In the wheel drive of a small toy, this gear steps the speed down 3.6 to 1 twice: once from the gear before it and once to the gear after it. It turns freely on a fixed 2 mm steel pin, between two bosses 5.9 mm apart; measured from the first boss, a driving pinion of 10 teeth (module 0.5, shifted by 0.15 mm) lies from 0.2 to 3.2 mm, and a driven gear of 36 teeth from 3.3 to 5.3 mm, both with their axes 11.6 mm away. The driven gear's hub, 3.8 mm thick, runs on past the first plane, and the driving pinion carries a disc 14.5 mm across from 3.2 mm on; the gear turns at 1,280 rpm, carries 19 mN m when the wheel is blocked, should need no grease, and 200,000 are needed a year.

Two steps of 3.6 with these partners mean 36 teeth for the input and 10 for the output, moulded as one piece so that no joint has to carry the torque. Acetal runs on steel without grease.

The large gear is 19 mm across. That leaves 11.6 - 9.5 - 1.9 = 0.2 mm to the next gear's hub, so it cannot be larger. It ends 0.4 mm below the disc of the driving gear. The pinion is 2.9 mm long and covers the full width of its partner. It is shifted by 0.15 mm, which thickens its roots.

Blocked, the pinion's teeth carry 19 / 2.5 = 7.6 N. Over 2 mm of width, with a form factor of 0.2, that is about 38 MPa, which acetal stands for a short time. The bore is 2.1 mm. A recess in the large gear leaves a web and a rim of about 1.2 mm each, so that it cools evenly and stays round.

CAD program (FreeCAD, mm):

```python
"""Compound gear; z = 0 is its end at the first boss, 0.2 mm from that boss."""

import math
import FreeCAD as App
import Part
from FreeCAD import Vector

RIB_DRAFT, SHUT_OFF = 0.6, 3
PIN_RUN = 2.1


def polar(radius, angle, z):
    return Vector(radius * math.cos(math.radians(angle)), radius * math.sin(math.radians(angle)), z)


MODULE, BACKLASH = 0.5, 0.06  # each tooth is thinned by BACKLASH
PINION_TEETH, PINION_SHIFT, PINION_TIP = 10, 0.15, 3.12
COMPOUND_TEETH = 36
GEAR_STEP = 2.8
GEAR_LONG = 5.5
COMPOUND_FACE = 0.3


def slope(height, angle):
    return abs(height) * math.tan(math.radians(angle))


def boss(d, start, end, draft=RIB_DRAFT):
    """A round boss or pocket, d across at start, that narrows toward its end."""
    way = Vector(0, 0, math.copysign(1, end - start))
    return Part.makeCone(d / 2, d / 2 - slope(end - start, draft), abs(end - start), Vector(0, 0, start), way)


def teeth(count, start, end):
    """A spur gear of the module with a tooth on +x; the pinions are shifted."""
    shift = PINION_SHIFT if count == PINION_TEETH else 0
    pitch, pressure = MODULE * count / 2, math.radians(20)
    base, root = pitch * math.cos(pressure), pitch - 1.25 * MODULE + shift
    tip = PINION_TIP if shift else pitch + MODULE
    thick = math.pi * MODULE / 2 + 2 * shift * math.tan(pressure) - BACKLASH

    def involute(angle):
        return math.tan(angle) - angle

    def half(r):
        return math.degrees(thick / (2 * pitch) + involute(pressure) - involute(math.acos(min(base / r, 1))))

    def at(r, way, k):
        return polar(r, 360 * k / count + way * half(r), start)

    low, edges = max(base, root), []
    flank = (low, (low + tip) / 2, tip)
    for k in range(count):
        edges.append(Part.Arc(*[at(r, -1, k) for r in flank]).toShape())
        edges.append(Part.makeLine(at(tip, -1, k), at(tip, 1, k)))
        edges.append(Part.Arc(*[at(r, 1, k) for r in flank[::-1]]).toShape())
        if low > root + 0.1:
            gap = [at(low, 1, k), at(root, 1, k), at(root, -1, k + 1), at(low, -1, k + 1)]
            edges += [Part.makeLine(p, q) for p, q in zip(gap, gap[1:])]
        else:
            middle = polar(root, 360 * (k + 0.5) / count, start)
            edges.append(Part.Arc(at(low, 1, k), middle, at(low, -1, k + 1)).toShape())
    return Part.Face(Part.Wire(edges)).extrude(Vector(0, 0, end - start))


def web(count, face, floor, hub=4.6):
    """The recess between a gear's hub and its rim."""
    return boss(MODULE * (count - 2.5) - 2.4, face, floor, SHUT_OFF).cut(boss(hub, floor, face, SHUT_OFF))


gear = teeth(COMPOUND_TEETH, COMPOUND_FACE, GEAR_STEP - 0.2)
gear = gear.multiFuse([teeth(PINION_TEETH, GEAR_STEP - 0.2, GEAR_LONG), boss(4, 1, 0)]).removeSplitter()
gear = gear.cut(web(COMPOUND_TEETH, COMPOUND_FACE, GEAR_STEP - 1.4))
gear = gear.cut(Part.makeCylinder(PIN_RUN / 2, GEAR_LONG + 2, Vector(0, 0, -1)))

result = gear.removeSplitter()
Part.show(result)
```
